A helicopter's tail gearbox drives a 15 mm rotor shaft at 4800 rpm. The shaft needs its outer support well outside the case, nearer the rotor. This part is that support; 12 a year are needed.

Distances are from the gearbox's machined face, outward:
- The face has a 40 mm bore and four M4 threads on a 54 mm circle at 45°.
- The shaft carries a sealed 6002 ball bearing (15 × 32 × 9), which runs in its own grease, from 33 to 42, against a collar on its outer side.
- The rotor pushes the shaft toward the gearbox with 174 N.
- The rotor's hub is at 149, so side loads overhang.
- Oil must stay in the case. A 15 × 26 × 7 lip seal is available.
- The sliding pitch control comes as near as 49.
- Salt spray outside, oil inside.

All of it is concentric, so it is turned from 6061 bar, with its flange drilled in a jig, and anodised against salt.

The bearing sits at the very end, in a 32 mm seat 9 mm deep. Its inner shoulder takes the rotor's thrust, which the collar passes through the bearing. The part ends at 42 mm, 7 mm short of the pitch control.

The lip seal goes just inside the bearing, in a seat 8 mm deep for a 7 mm seal, so the two don't touch. There it keeps gear oil away from the bearing.

A 7 mm spigot with an O-ring groove centres the part in the 40 mm bore and seals the joint. The flange is 64 mm across and 5 mm thick. From it the body tapers from 45 to 39 mm: thickest at the flange, where the overhanging rotor bends it most, and still 3.5 mm thick round the bearing.

The part in CadQuery (millimetres):

```python
"""Tail output quill."""

import math
import cadquery as cq

SEAT = 0.01                   # interference of a bearing's ring: k5 on the shaft, K7 in the housing
PRESS = 0.04                  # interference of a press fit
RUN = 0.05                    # play of a pilot or running fit, off the shaft
SEAL_GROOVE = (3, 1.5)        # width and depth for a 2 mm O-ring
EASE = 0.5                    # lead-in chamfer
CLEAR = {3: 3.4, 4: 4.5, 5: 5.5, 6: 6.6, 8: 9, 10: 11, 12: 13}
TAIL_CASE = 36
TAIL_OUT_PCD = 54
TAIL_QUILL_END = 78
TAIL_OUT_BORE = 40

end = TAIL_QUILL_END - TAIL_CASE
width, depth = SEAL_GROOVE

# Radii of the turned section
spigot = (TAIL_OUT_BORE - RUN) / 2
groove = TAIL_OUT_BORE / 2 - depth
flange = 64 / 2
root, nose = 45 / 2, 39 / 2
bore = 23 / 2
seal = (26 - PRESS) / 2
bearing = (32 - SEAT) / 2
lean = math.atan2(root - nose, end - 5)

profile = [
    # sealed spigot
    (spigot - EASE, -7), (spigot, -7 + EASE),
    (spigot, -5 - EASE), (spigot - EASE, -5),
    (groove, -5), (groove, -5 + width),
    (spigot - EASE, -5 + width), (spigot, -5 + width + EASE),
    (spigot, 0),
    # flange
    (flange - EASE, 0), (flange, EASE),
    (flange, 5 - EASE), (flange - EASE, 5),
    # tapered nose
    (root, 5),
    (nose + EASE * math.sin(lean), end - EASE * math.cos(lean)), (nose - EASE, end),
    # bearing seat, seal seat and bore
    (bearing + EASE, end), (bearing, end - EASE),
    (bearing, end - 9),
    (seal + EASE, end - 9), (seal, end - 9 - EASE),
    (seal, end - 17),
    (bore + EASE, end - 17), (bore, end - 17 - EASE),
    (bore, -7 + EASE), (bore + EASE, -7),
]

holes = (
    cq.Workplane("XY")
    .polarArray(TAIL_OUT_PCD / 2, 45, 360, 4)
    .circle(CLEAR[4] / 2)
    .extrude(5)
)

result = (
    cq.Workplane("XZ")
    .polyline(profile)
    .close()
    .revolve(360, (0, 0, 0), (0, 1, 0))
    .cut(holes)
)
```
